The transformer tank vents through a spring-loaded poppet on a stem. I need the part at the stem's inner end: it takes the spring, sets its force and ends the poppet's travel at 4 mm.

All distances run inward from the valve body's inner face. A guide sleeve 7 mm across reaches 8 mm into the spring. The spring is 9 mm outside, of 0.8 mm wire and 27 mm long when free. It gives 10 N when its inner end sits at 16 mm. The stem is 4 mm across, with an M4 thread from 12 mm to its end at 25.5 mm. A lock nut 3.2 mm high must still fit behind your part.

The poppet seals on 167 mm² and must open between 34 and 69 kPa, so the fitter needs to adjust the force both ways. It works in gas over warm mineral oil. 400 a year.

The part is a spring seat, an adjuster and a stop in one, so I make it a hexagon nut with a sleeve. It is turned from 9.525 mm hexagon brass bar, which gives the spanner flats without milling and doesn't rust. The hexagon's face carries the whole 9 mm spring.

The sleeve is 7 mm across, which leaves 0.2 mm a side inside the spring. It is 4 mm long: 16 - 8 - 4 leaves exactly the 4 mm of travel before it meets the guide sleeve.

At 10 N the valve opens at 10 / 167 = 60 kPa. The spring gives 10 / 11 = 0.91 N/mm, so one turn of 0.7 mm shifts that by about 4 kPa. It shifts the travel by 0.7 mm too.

Of the 8 mm length, 6 mm is threaded. The other 2 mm, bored to 4.2 mm, clears the plain stem when the nut is screwed toward the valve body.

The model, in OpenSCAD:

```openscad
// Relief valve nut. Sets the spring's preload; its sleeve guides the spring and ends the lift.
// z = 0 is the face that carries the spring, 16 mm inward of the valve body's inner face; z points toward the valve body.

$fn = 96;
eps = 0.01;

VALVE_SLEEVE = [7, 8];  // the valve body's guide sleeve: diameter and length; the nut's own sleeve has the same diameter
VALVE_LIFT = 4;
VALVE_STEM_D = 4;
VALVE_SPRING = [0.8, 9, 16, 27, 7];  // wire, outside, fitted, free, coils: 10 N, lifts near 60 kPa
VALVE_NUT = [9.525, 4];
VALVE_NUT_THREAD_L = 6;
VALVE_NUT_BORE = 4.2;

module hexagon(flats, height) {
    corner = flats / 2 / cos(30);
    bevel = 0.8 * (corner - flats / 2);
    intersection() {
        cylinder(r = corner, h = height, $fn = 6);
        rotate_extrude()
            polygon([
                [0, 0], [flats / 2 - 0.1, 0], [corner + 0.1, bevel],
                [corner + 0.1, height - bevel], [flats / 2 - 0.1, height], [0, height]
            ]);
    }
}

module nut() {
    sleeve_l = VALVE_SPRING[2] - VALVE_SLEEVE[1] - VALVE_LIFT;
    difference() {
        union() {
            translate([0, 0, -eps])
                cylinder(d = VALVE_SLEEVE[0], h = sleeve_l + eps);
            translate([0, 0, -VALVE_NUT[1]])
                hexagon(VALVE_NUT[0], VALVE_NUT[1]);
        }
        translate([0, 0, -VALVE_NUT[1] - eps])
            cylinder(d = VALVE_STEM_D, h = VALVE_NUT[1] + sleeve_l + 2 * eps);
        translate([0, 0, VALVE_NUT_THREAD_L - VALVE_NUT[1]])
            cylinder(d = VALVE_NUT_BORE, h = VALVE_SPRING[2]);
    }
}

nut();
```
